Two flanged RF transistors, each giving off 107 W and an estimated 151 W at worst, need a heat-spreading plate between them and a fan-cooled aluminium sink at about 80 °C. From the middle of the plate's upper face, the transistors sit at x = ±16, y = -14, turned 45°, on 16 mm round bases crossed by round-ended 29 x 6.5 mm flanges, screw holes 22.2 mm apart and leads 4.3 mm above the flange's underside; these leads must lie on top of a 1.6 mm circuit board that rests on the plate and takes M3 screws at x = ±35, y = ±58. The sink has M4 threads at x = ±35.2, y = ±42, reached through 8 mm openings in the board so that plate, board and transistors come off together, there is room for 88 x 138 mm, and 600 plates are needed a year.

Up to 2 × 151 = 302 W enters through two bases of about 2.8 cm² each, flanges included, or 54 W/cm². Spread evenly over 80 x 127 mm, it would reach the sink at 302 / 102 = 3 W/cm². Copper conducts about twice as well as aluminium, so the plate is sawn from copper bar and milled flat on both faces, to 10 mm, for good contact.

- **Trench:** it is 4.3 - 1.6 = 2.7 mm deep, which brings the leads level with the board's top. The turned flanges take up 22.4 mm, so it is 26 mm wide, and it runs straight across for simple milling. Under it 7.3 mm of copper remains.
- **Sink screws:** four 4.5 mm holes have counterbores 8 mm wide and 5.5 mm deep. A 4 mm cap head on a 0.9 mm spring washer stays below the board, within reach of a key.
- **M3 threads:** all eight go right through, which avoids blind tapping.

The model, in build123d:

```python
"""Spreader."""

from build123d import *

CUT = Mode.SUBTRACT


def corners(place, dx, dy, z=0):
    return [place * Pos(i * dx / 2, j * dy / 2, z) for i in (-1, 1) for j in (-1, 1)]


def pair(place, dx, dy, z=0):
    return [place * Pos(i * dx / 2, i * dy / 2, z) for i in (-1, 1)]


T = 1.5
CLEAR = {3: 3.4, 4: 4.5, 5: 5.5}
FIN_PITCH = 4.4
SPREADER_W, SPREADER_L, SPREADER_T = 80, 127, 10
SPREADER_HOLES = (16 * FIN_PITCH, 84)
COUNTERBORE = (8, 5.5)
AMP_HOLES = (70, 116)
FET_PITCH = 32
FET_Y = -14
FET_HOLES = 22.2
FET_SEAT = 2.7
TRENCH_W = 26
FET_SPOTS = [Pos(k * FET_PITCH / 2, FET_Y, -FET_SEAT) * Rot(0, 0, 45) for k in (-1, 1)]
SPREADER_THREADS = corners(Pos(), *AMP_HOLES) + [hole for at in FET_SPOTS for hole in pair(at, FET_HOLES, 0)]


def rounds(*steps, mode=Mode.ADD):
    """Cylinders on the z axis: (diameter, from, to)."""
    for d, low, high in steps:
        with Locations((0, 0, (low + high) / 2)):
            Cylinder(d / 2, high - low, mode=mode)


def block(width, length, low, high, mode=Mode.ADD):
    with Locations((0, 0, (low + high) / 2)):
        Box(width, length, high - low, mode=mode)


def holes(places, d, depth=T):
    with Locations(*places):
        rounds((d, -depth, 0), mode=CUT)


with BuildPart() as spreader:
    block(SPREADER_W, SPREADER_L, -SPREADER_T, 0)
    with Locations((0, FET_Y)):
        block(SPREADER_W, TRENCH_W, -FET_SEAT, 0, CUT)
    with GridLocations(*SPREADER_HOLES, 2, 2):
        CounterBoreHole(CLEAR[4] / 2, COUNTERBORE[0] / 2, COUNTERBORE[1])
    holes(SPREADER_THREADS, 3, SPREADER_T)

result = spreader.part
```
